- Adjustable half of a door closer's forearm, between the frame bracket's pivot and a threaded tube.
- Measured from the bracket pivot: an eye turns on an Ø8 pin and has two flat legs, 3.2 mm apart, that end at 22 mm. A 4 mm rivet crosses them at 16 mm, and the rod tilts 3° on it.
- The tube's mouth lies 136 mm from the elbow pivot. It has 15 mm of M8×1.25 thread, then a clear bore that ends 37 mm from the elbow pivot.
- The two pivots must set from 228 to 315 mm apart, with at least 12 mm of thread engaged. A 4 mm thick locknut jams on the tube's mouth.
- Load: 800 N, push or pull.
- Entrance doors, in the open air at times.
- 100,000 a year.

The longest setting fixes the rod's tip: 315 − 136 + 12 = 191 mm from the pivot. At the shortest it then reaches 228 − 191 = 37 mm from the elbow, just where the bore ends.

The rod is S235 wire, 7.14 mm thick. That is about the M8 thread's pitch diameter, so the thread is rolled without turning the wire down. Zinc plating protects the thread, which paint would clog.

The pivot end is flattened to a tongue 2.9 mm thick and 14 mm wide, with a 4.2 mm hole. It fits between the eye's legs with 0.3 mm of play. The rivet bears on it with 800 / (4 × 2.86) = 70 MPa. The tongue starts 7 mm from the pivot, clear of the pin, and blends back to round by 31 mm. Thread runs from 32 mm to the tip.

In push, a bare 6.47 mm thread core over the full 315 mm would buckle at π² × 206,000 × 86 / 315² = 1,760 N, over twice the load.

The model, in CadQuery:

```python
"""Forearm rod."""

import cadquery as cq

FOREARM_L = 235
TUBE_END = 136
ROD_FROM = 7
TONGUE_END = 22.5
RIVET_AT = 16
RIVET_HOLE = 4.2
ROD_D = 8
ROD_WIRE, THREAD_FROM = 7.14, 32  # rolled on 9/32 inch wire, its pitch diameter
ROD_IN = 92
ROD_END = FOREARM_L - TUBE_END + ROD_IN  # from the bracket pivot
ROD_TONGUE_T, ROD_TONGUE_W = 0.4 * ROD_WIRE, 1.96 * ROD_WIRE  # as thin as the flattening die leaves it


def flattened(d, thick, wide, start, end):
    """Round stock along X with a pierced tongue at the pivot's end."""
    round_from = TONGUE_END + 1.2 * d
    tongue = (
        cq.Workplane("YZ", origin=(start, 0, 0))
        .slot2D(wide, thick, 90)
        .extrude(TONGUE_END - start)
    )
    transition = (
        cq.Workplane("YZ", origin=(TONGUE_END, 0, 0))
        .slot2D(wide, thick, 90)
        .workplane(offset=1.2 * d)
        .slot2D(d + 0.01, d, 90)
        .loft(ruled=True)
    )
    stock = (
        cq.Workplane("YZ", origin=(round_from, 0, 0))
        .circle(d / 2)
        .extrude(end - round_from)
    )
    rivet_hole = (
        cq.Workplane("XZ", origin=(RIVET_AT, 0, 0))
        .circle(RIVET_HOLE / 2)
        .extrude(d, both=True)
    )
    return tongue.union(transition).union(stock).cut(rivet_hole)


thread = (
    cq.Workplane("YZ", origin=(THREAD_FROM, 0, 0))
    .circle(ROD_D / 2)
    .extrude(ROD_END - THREAD_FROM)
)
rod = flattened(ROD_WIRE, ROD_TONGUE_T, ROD_TONGUE_W, ROD_FROM, THREAD_FROM).union(thread)

result = rod
```
